Beside a floor track's running guide, a channel 2,700 mm long with a flat back 130 mm high, this part stiffens the guide and carries its switches and cable duct; 40 are needed a year, for a dry hall. Both stand on three sleepers 120 mm wide, with middles 100, 1,300 and 2,500 mm from the front end, and this part's share of a passing roller is about 4 kN midway between two of them. Measured from the same end, M6 screws hold switch supports at 413, 437, 2,218 and 2,242 mm and an earth lead at 2,590 mm, all on a seat 120 mm above the sleepers, and the duct at 570, 1,420 and 2,270 mm on the outer side, 95 mm up, where it must begin within 53 mm of the guide's back.

The seat height settles the depth at 120 mm, and the gap to the duct allows 50 mm of width. A rectangular S355 tube, 50 x 120 x 6, fills both. It weighs about 38 kg, where a solid bar would weigh 127.

Its section modulus is about 48,000 mm³. With 4 kN in the middle of a 1,200 mm span, the stress is 4,000 x 1,200 / 4 / 48,000 = 25 MPa. The flat side lies against the guide's back over the whole 2,700 mm, so the two can be welded together.

No nut can be reached inside a tube this long, so all eight M6 holes are tapped in the wall. Its 6 mm gives each thread one full diameter of length. The tube is sawn to length, then drilled and tapped from the top and from one side; it needs no other machining.

CAD program (CadQuery, mm):

```python
"""Near rail tube.

The tube runs along z from its front end. Its origin is the middle of the section, 60 mm above the sleepers; y points up, and x toward the guide.
The screws are first placed in the track's coordinates, where y runs along the tube from -1570 at its front end, and the sleepers' top is at z = 20.
"""

import cadquery as cq

SIDES = (1, -1)
SLEEPER_T = 20
TRACK_FRONT, TRACK_L = -1570, 2700
RAIL_W, RAIL_H, RAIL_T, RAIL_R = 50, 120, 6, 12
RAIL_TOP = SLEEPER_T + RAIL_H
DUCT_SCREW_Y = (-1000, -150, 700)
DUCT_SCREW_Z = 115
SIDE_ENTRY_Y = 996
SIDE_ENTRY_HOLES = [(-8, 7), (-24, -7), (-24, 7), (8, 7), (8, -7), (24, -7), (24, 7)]  # four travel switches, two overtravel switches, earth
TRACK_EARTH_Y = SIDE_ENTRY_Y + SIDE_ENTRY_HOLES[-1][0]  # spot that is left bare of paint
SWITCH_RAIL_SCREWS = 24
TRAVEL_SWITCH_Y = (-1145, 660)
SCREW_M = 6

# Tapped holes in the top: travel switch rails and earth
top_holes = [(0, y + s * SWITCH_RAIL_SCREWS / 2 - TRACK_FRONT) for y in TRAVEL_SWITCH_Y for s in SIDES]
top_holes.append((0, TRACK_EARTH_Y - TRACK_FRONT))

# Tapped holes in the side away from the guide: track duct
duct_holes = [(DUCT_SCREW_Z - (RAIL_TOP - RAIL_H / 2), y - TRACK_FRONT) for y in DUCT_SCREW_Y]


def rounded_bar(w, h, radius):
    return cq.Workplane("XY").box(w, h, TRACK_L, centered=(True, True, False)).edges("|Z").fillet(radius)


rail = rounded_bar(RAIL_W, RAIL_H, RAIL_R).cut(
    rounded_bar(RAIL_W - 2 * RAIL_T, RAIL_H - 2 * RAIL_T, RAIL_R - RAIL_T)
)
rail = rail.cut(
    cq.Workplane("XZ", origin=(0, RAIL_H / 2, 0)).pushPoints(top_holes).circle(SCREW_M / 2).extrude(RAIL_T)
)
rail = rail.cut(
    cq.Workplane("YZ", origin=(-RAIL_W / 2, 0, 0)).pushPoints(duct_holes).circle(SCREW_M / 2).extrude(RAIL_T)
)

result = rail
```
